A flat lead of three wires leaves a small servo through the end wall of its split plastic case. Something has to close that hole against dust, keep the wires off the wall's edges and stay put when someone tugs the lead.

Sizes from the lead's centre line at the wall's outer face:
- Ribbon: wires 1.2 mm across at 1.25 mm pitch, side by side.
- Wall: 1.1 mm thick.
- Opening, once the case is closed: 5.4 mm wide and 2.8 mm high. The case parts 0.3 mm above the centre line, so the piece is laid in before closing.
- Pocket behind the wall: 7.6 mm wide, 2 mm deep, floor 2.4 mm below the centre line.

The lead bends freely outside, in any direction. We build 100,000 servos a year, with one of these in each.

It has to squeeze, seal and flex, so I choose TPE, which is injection moulded without a curing step. The mould parts on the ribbon's plane, and a side core forms the passage.

A groove between two flanges straddles the 1.1 mm wall. Each flange is 7.2 x 4.6 mm and overlaps the opening by 0.9 mm all round, so a tug in either direction meets a shoulder. The inner flange fits the pocket with 0.2 mm a side.

The neck is 3.2 mm high in a 2.8 mm opening. Closing the case squeezes it by 0.4 mm, which seals the split and presses the passage onto the wires. That passage is 1.1 mm high for 1.2 mm wires, so it grips them even before closing.

Outside, a nose 3.2 mm long tapers by 3 degrees a side. It moves the lead's bend away from the wall. Pull-out force is to be tested.

The part in CadQuery (millimetres):

```python
"""Grommet. Its origin is on the lead's centre line, at the outside of the wall."""

import cadquery as cq

FOOT_WALL = 1.1
EDGE_R = 0.3
FLANGE_W, FLANGE_H, FLANGE_T = 7.2, 4.6, 1.1
NOSE_W, NOSE_H, NOSE_L, NOSE_TAPER = 5.4, 2.7, 3.2, 3
NOTCH_W = 5.4
NECK_H = 3.2
PASSAGE_H = 1.1
WIRE_D, WIRE_PITCH = 1.2, 1.25


def rounded_rect(width, height, radius):
    return cq.Sketch().rect(width, height).vertices().fillet(radius)


def ribbon_section():
    return rounded_rect(2 * WIRE_PITCH + WIRE_D, PASSAGE_H, 0.5)


def flange(x, outer_face):
    return (
        cq.Workplane("YZ")
        .workplane(offset=x)
        .placeSketch(rounded_rect(FLANGE_W, FLANGE_H, 0.6))
        .extrude(FLANGE_T)
        .faces(outer_face)
        .edges()
        .fillet(EDGE_R)
    )


neck = cq.Workplane("YZ").rect(NOTCH_W, NECK_H).extrude(-FOOT_WALL)

nose = (
    cq.Workplane("YZ")
    .workplane(offset=FLANGE_T)
    .placeSketch(rounded_rect(NOSE_W, NOSE_H, 0.6))
    .extrude(NOSE_L, taper=NOSE_TAPER)
    .faces(">X")
    .edges()
    .fillet(EDGE_R)
)

passage = (
    cq.Workplane("YZ")
    .placeSketch(ribbon_section())
    .extrude(FLANGE_T + NOSE_L, both=True)
)

grommet = (
    flange(0, ">X")
    .union(neck)
    .union(flange(-FOOT_WALL - FLANGE_T, "<X"))
    .union(nose)
    .cut(passage)
)

result = grommet
```
